Eight battery blocks of 30 kg stand in a tray under a cart's deck, in two rows of four. Each row is 1,040 mm long and the rows touch. One piece must hold all eight down when the cart jolts over rail joints; allow 1.2 kN upward, half their weight.

Datum: the middle of the seam between the rows, level with the block tops. Two upright M10 rods stand on the seam line, 552 mm each way, and end 20 mm above the datum. The vent caps begin 58 mm from the seam. A battery cable crosses 38 mm above the tops. A cable tube limits the length to 571 mm each way.

The blocks are changed from above, with hand tools. 50 carts a year.

One bar along the seam touches all eight blocks, so two nuts release the whole battery.

Between the rods it spans 1,104 mm, and 1.2 kN spread along the 1,040 mm of the rows bends it with 175 N m. A flat strip 3 mm thick would yield at once. A channel 50.8 mm wide and 25.4 mm high with 3 mm walls sees about 182 MPa, below the 235 MPa of S235.

Its flat back lies on the blocks, 25 mm on each row and well short of the vents. The flanges point up and leave about 13 mm to the cable. The rod ends and nuts sit down between them, out of the way of anything lifted past.

The bar is 1,134 mm long, 4 mm clear of the tube. It is sawn from stock channel, drilled with two 11 mm holes and painted.

The model, in OpenSCAD:

```openscad
// Battery clamp.

$fn = 96;

CLAMP = [50.8, 25.4, 3];  // width, height, wall
CLAMP_L = 1134;
ROD_Y = 552;
ROD_HOLE_D = 11;
BOTH = [-1, 1];
eps = 0.01;

module channel(w, h, wall) {
    difference() {
        translate([-w / 2, 0])
            square([w, h]);
        translate([-w / 2 + wall, wall])
            square([w - 2 * wall, h - wall + eps]);
    }
}

difference() {
    rotate([90, 0, 90])
        linear_extrude(CLAMP_L, center = true)
            channel(CLAMP[0], CLAMP[1], CLAMP[2]);

    for (s = BOTH)
        translate([s * ROD_Y, 0, -eps])
            cylinder(d = ROD_HOLE_D, h = CLAMP[2] + 2 * eps);
}
```
